This is the tread of a small floor robot's drive wheel. It must grip tiles, wood and thin rugs, wet or dry, and climb 12 mm door bars.

Requirements:
- Rolling diameter 64 mm; the axle's height over the floor depends on it.
- Hub rim: 56.8 mm across at mid-width, 56.4 mm at the edges, 15 mm wide. Twelve keys stand 1 mm proud of it, each 6 mm long round the rim and 2.4 mm wide, at mid-width.
- The wheel turns between walls 17.6 mm apart, in an arch of 34.5 mm radius. The outboard wall, the gear case, is 0.8 mm from the wheel. A pin boss on it stands 2.6 mm in, and ends 32.2 mm from the wheel's axis.
- Load up to 14 N; drive torque up to 0.33 N m, in both directions.
- It must not creep round the hub or come off.
- 400,000 a year.

At the peak the tread pulls 0.33 / 0.032 = 10 N. A stretched-on ring could creep under that, so the tyre is TPE injected over the finished hub. It flows round the twelve keys, whose flanks total about 29 mm² and see roughly 0.4 MPa.

The rubber is 3.6 mm thick at mid-width. Grooves 1.3 mm deep and 2.2 mm wide give edges for door bars, and still leave over 1 mm of rubber on the keys.

There are two rows of 24 blocks, staggered by half a pitch. When one row has a groove on the floor, the other has a block there, so the wheel rolls more evenly. The mould parts between the rows, and each half forms its own grooves without slides.

The tread is as wide as the rim, 15 mm, which leaves 2.6 mm in all beside it. Its inboard edge is bevelled by 0.6 mm.

The gear case's pin boss reaches 1.8 mm over the tread's outboard edge, and a tread 64 mm across there would pass it with only 0.2 mm to spare. A moulded tyre's size and run-out can use that up, and the tread would rub. So the outboard 2.5 mm of the tread (up to z = 15 in the program) steps down to 62 mm across, which leaves 1.2 mm at the boss. The 11.3 mm between bevel and step roll at 64 mm; the grooves run on across the step, 0.3 mm deep.

CAD program (FreeCAD, mm):

```python
"""Tyre."""

import FreeCAD as App
import Part
from FreeCAD import Vector

WHEEL_D, WHEEL_W = 64, 15
RIM_R = WHEEL_D / 2 - 3.6
AXIS = Vector(0, 0, 1)


def turned(*corners):
    """Revolves a section, drawn in (r, z), about z."""
    points = [Vector(x, 0, z) for x, z in corners]
    face = Part.Face(Part.makePolygon(points + points[:1]))
    return face.revolve(Vector(0, 0, 0), AXIS, 360)


def ring_of(shape, count, start_angle=0):
    """Copies of a shape, evenly spaced about z."""
    return [shape.rotated(Vector(0, 0, 0), AXIS, start_angle + k * 360 / count) for k in range(count)]


r, mid, blocks = WHEEL_D / 2, WHEEL_W / 2, 24

# keys for the tyre
key = Part.makeBox(2, 6, 2.4, Vector(RIM_R - 1, -3, mid - 1.2))
cuts = ring_of(key, 12)

step = WHEEL_W - 2.5  # outboard of it the tread is 1 lower, to clear the gear case's pin boss
tyre = turned(
    (RIM_R - 0.2, 0),
    (r - 0.6, 0),
    (r, 1.2),
    (r, step),
    (r - 1, step),
    (r - 1, WHEEL_W),
    (RIM_R - 0.2, WHEEL_W),
    (RIM_R, mid),
)
for row, (z0, z1) in enumerate(((0, mid), (mid, WHEEL_W))):  # two staggered rows of tread blocks
    groove = Part.makeBox(2.3, 2.2, z1 - z0, Vector(r - 1.3, -1.1, z0))
    cuts += ring_of(groove, blocks, (0.25 + row / 2) * 360 / blocks)

result = tyre.cut(cuts)
Part.show(result)
```
